- Pushes a toothed plunger rod forward, one to five teeth a squeeze, and clicks back on release.
- Datum: its own pivot with the grip open; x rearward, y toward the rod.
- Pivot journal 3.9 mm, in a slot 3.2 mm wide.
- The carrying lever turns 19° about (−17.5, −19.5), moving the pawl forward.
- Rod: axis at y 17, 7.9 mm across, ring teeth 0.8 deep at 1.8 pitch, steep side rearward. First contact is at x −13.
- At rest a fixed ledge at y −5, flat from x 5 to 9, must hold the pawl clear of the teeth.
- Each stroke ends on a flat stop reaching from y 10.25 to 13, set between x −22.2 and −15.4.
- A spring lifts it from below near (−7, 1).
- Up to 280 N on the tooth or stop; steam at 134 °C.
- 4,000 yearly.

One flat piece has three contacts to serve: tooth, stop and ledge. A flat profile puts them all on its edge, so it is laser-cut from stainless 420, then hardened and ground to 3 mm, which leaves 0.1 mm each side in the slot.

The nose lies about 12 mm ahead of the pivot and 12 mm above it. The tooth's reaction therefore turns the pawl deeper into the tooth, and the spring only has to start the engagement. An R2 curve pushes the flank and rolls on it as the lever swings. Below it an R6 pad lands on the stop, so the nose's tip isn't hammered.

The tail reaches about 8.5 mm behind the pivot with an R1 corner. Resting on the ledge, it holds the nose about 0.6 mm below the teeth. The 4 mm hole carries about 350 N: 350/(3 × 3.9) = 30 MPa.

The part in OpenSCAD (millimetres):

```openscad
// Pawl.

$fn = 96;

PAWL_T = 3;
PAWL_HOLE = 4;
// corners: [x, y, fillet radius]
NOSE = [[-9, 9, 3], [-11.9, 12.7, 0.2], [-12.1, 11.9, 2], [-12.1, 11.35, 0.8], [-12.55, 10.8, 0.3], [-12.8, 9.9, 6], [-12.8, 8.7, 1]]; // R2 pushes the tooth, R6 lands on the step
PAWL = concat(NOSE, [[-8, 2, 1.5], [-2, -3.4, 4], [8.3, -5.15, 1], [8.7, -2.5, 1], [2.5, 4, 4]]);

function xy(c) = [c[0], c[1]];
function unit(v) = v / norm(v);

// Arc of radius r, tangent to both sides of corner p, between corners a and b
function fillet(a, p, b, r) =
    let (
        u = unit(a - p),
        v = unit(b - p),
        half = acos(u * v) / 2,
        centre = p + unit(u + v) * r / sin(half),
        start = p + u * r / tan(half) - centre,
        from = atan2(start[1], start[0]),
        turn = (u[1] * v[0] - u[0] * v[1] > 0 ? 1 : -1) * (180 - 2 * half),
        steps = max(2, ceil($fn * abs(turn) / 360))
    )
    [for (i = [0 : steps]) centre + r * [cos(from + turn * i / steps), sin(from + turn * i / steps)]];

module outline(corners) {
    n = len(corners);
    polygon([
        for (i = [0 : n - 1])
            each fillet(xy(corners[(i + n - 1) % n]), xy(corners[i]), xy(corners[(i + 1) % n]), corners[i][2])
    ]);
}

module pawl() {
    linear_extrude(height = PAWL_T, center = true)
        difference() {
            outline(PAWL);
            circle(r = PAWL_HOLE / 2);
        }
}

pawl();
```
